In the drive's gearbox the large bevel wheel must be set along its shaft until it has the right backlash with its pinion. The adding-up of tolerances leaves a gap of 0.3 to 0.76 mm between the wheel and the bearing behind it. Fill that gap.

The shaft is 45 mm in diameter under the wheel. The bearing's inner ring has a 50 mm bore with a 1.5 mm corner radius, and its back face is flat from 53 mm outward. The wheel's hub is 66 mm across. One central screw clamps the stack with about 60 kN. Everything runs in gear oil. The fitter tries the mesh, takes it apart and corrects it, so changing the setting must be quick. 150 gearboxes a year.

Grinding the wheel's hub to suit would work once, but could not be undone. A flat ring picked from a few thicknesses can be swapped in a minute.

The ring is laser cut from hard spring-steel strip. Strip arrives rolled to an even thickness, so only the outline has to be made and no face needs grinding. The drawn size is 0.46 mm, from the middle of the range; the others differ only in the strip used.

The bore is 45.4 mm, which slides over the 45 mm shaft and keeps the ring centred. The outside is 64 mm, just inside the wheel's hub. It bears on the bearing from 53 to 64 mm, about 1,010 mm², so 60 kN presses with 59 MPa. Hard strip does not creep under that, and the setting stays.

CAD program (CadQuery, mm):

```python
"""Crown shim."""

import cadquery as cq

CROWN_SEAT = 45
SHIM = 0.46

bore = CROWN_SEAT + 0.4
d = 64

result = cq.Workplane("XY").circle(d / 2).circle(bore / 2).extrude(SHIM)
```
